- A lid for the open end of a small brake box on a machine slide; it keeps out chips and fingers.
- Datum: middle of the box's end face.
- Box: 57 square with 4 mm corner radii, open over Ø53.
- Four M4 screws at ±24, ±24 pass through lid and box into the plate behind, and clamp both.
- Inside, the brake's screw heads come to 0.5 mm below the end face.
- No load but the clamping; it comes off when the brake is serviced.
- 200 a year, indoors.

Nothing may reach inward, as the brake's screw heads are 0.5 mm away, so the lid is a flat plate with no rim. It is laser-cut from 5052-H32 sheet, deburred and anodised, and needs no tool.

The outline repeats the box's 57 mm square and 4 mm corners, so no edge stands out. The screw heads press on the box's solid corners, so the sheet is not bent by them. That lets it be 1.5 mm thick, which also saves length. The four holes are 4.5 mm for M4 and place the lid well enough, since it locates nothing else.

The model, in build123d:

```python
"""Brake cover."""

from build123d import *

CLEAR = {3: 3.4, 4: 4.5, 5: 5.5}
BOX_W = 57
BOX_R = 4
BOX_COVER_T = 1.5
BOX_SCREW = 24


def corners(a, b, centre=(0, 0)):
    return [(centre[0] + i * a, centre[1] + j * b) for i, j in ((-1, -1), (1, -1), (1, 1), (-1, 1))]


BOX_SCREWS = corners(BOX_SCREW, BOX_SCREW)

with BuildPart() as cover:
    with BuildSketch():
        RectangleRounded(BOX_W, BOX_W, BOX_R)
        with Locations(*BOX_SCREWS):
            Circle(CLEAR[4] / 2, mode=Mode.SUBTRACT)
    extrude(amount=BOX_COVER_T)

result = cover.part
```
